- Fixed divider in a hydraulic vane actuator in a robot's wrist. It separates the two oil chambers and ends the swing.
- Datum: the chamber's axis. Chamber 56 mm diameter and 32 mm long; steel hub 34 mm, turning.
- Oil enters and leaves through two 3 mm ports in the hub, 42° to either side of the vane's centreline.
- The vane is 8 mm thick. Its centreline moves from -100° to +80°, measured from x, and must meet a flat stop 1° beyond each end.
- A 5 mm hardened dowel runs the chamber's length at x -21.5, y +5.
- A rubber frame seal goes round the divider in the plane y = 0. Its base is 2.7 mm wide, its height 2.6 mm, and it wants about 0.45 mm of squeeze.
- Oil difference: up to 140 bar.
- 50 a year.

The vane leaves nearly half of the chamber unswept, so the stop fills that sector. A solid sector also puts plenty of metal round the dowel. Phosphor bronze is chosen because the hub turns 0.15 mm away and may touch it.

The stop is milled from bar to 31.7 mm length and 55.8 mm outside diameter, which leaves 0.15 mm at each end and 0.1 mm at the wall. Its two end faces lie parallel to the vane's flanks at -101° and +81°, so contact is flat. Over about the last 23° before each end of the swing, the hub's port on that side lies wholly under the stop. Its oil then passes only through the 0.15 mm gap at the hub, which damps the last of the swing, so this gap must stay open.

At 140 bar the oil pushes with 14 × 32 × 11 = 4.9 kN. The 5 mm reamed hole bears this at about 31 MPa along its length. A groove 2.8 mm wide runs round all four sides. Its floor lies 2.15 mm from the opposing surfaces, which gives the seal its 0.45 mm squeeze. The dowel hole stays 1.1 mm clear of it.

CAD program (OpenSCAD, mm):

```openscad
// Pitch stop.

$fn = 192;

PITCH_RANGE = [-80, 100];
OVERRUN = 1;  // degrees from each end of an axis's range to its stop
CHAMBER_D = 56;
ROTOR_D = 34;
VANE_L = 32;
VANE_T = 8;
VANE_PLAY = 0.15;
STOP_PIN = [-21.5, 5];
STOP_PIN_D = 5;
SEAL_GROOVE = [2.8, 2];  // width, depth

VANE_HALF = VANE_L / 2 - VANE_PLAY;
SEAL_TIP = CHAMBER_D / 2 - VANE_PLAY - SEAL_GROOVE[1];
SEAL_END = VANE_HALF - SEAL_GROOVE[1];
STOP_CORE = [-SEAL_TIP, -ROTOR_D / 2 - VANE_PLAY - SEAL_GROOVE[1]];

travel = [-PITCH_RANGE[1], -PITCH_RANGE[0]];
eps = 0.1;

function polar(r, angle) = r * [cos(angle), sin(angle)];

// The line where the vane's flank lands, from near the axis outwards.
function flank(a, s) = [
    for (r = [10, CHAMBER_D])
        polar(r, a + s * OVERRUN) + polar(VANE_T / 2, a + s * (OVERRUN + 90))
];

low = flank(travel[0], -1);
high = flank(travel[1], 1);

module sector() {
    polygon([
        high[0], high[1],
        [-CHAMBER_D, CHAMBER_D], [-CHAMBER_D, -CHAMBER_D],
        low[1], low[0]
    ]);
}

module stop_profile() {
    intersection() {
        difference() {
            circle(d = CHAMBER_D - 0.2);
            circle(d = ROTOR_D + 2 * VANE_PLAY);
        }
        sector();
    }
}

// Runs around the stop's core: both ends, the tip and the rotor side.
module seal_groove() {
    difference() {
        cube([2 * CHAMBER_D, SEAL_GROOVE[0], 2 * VANE_L], center = true);
        translate([STOP_CORE[0], -VANE_T / 2, -SEAL_END])
            cube([STOP_CORE[1] - STOP_CORE[0], VANE_T, 2 * SEAL_END]);
    }
}

difference() {
    linear_extrude(height = 2 * VANE_HALF, center = true)
        stop_profile();
    seal_groove();
    translate(STOP_PIN)
        cylinder(d = STOP_PIN_D, h = VANE_L + 2 * eps, center = true);
}
```
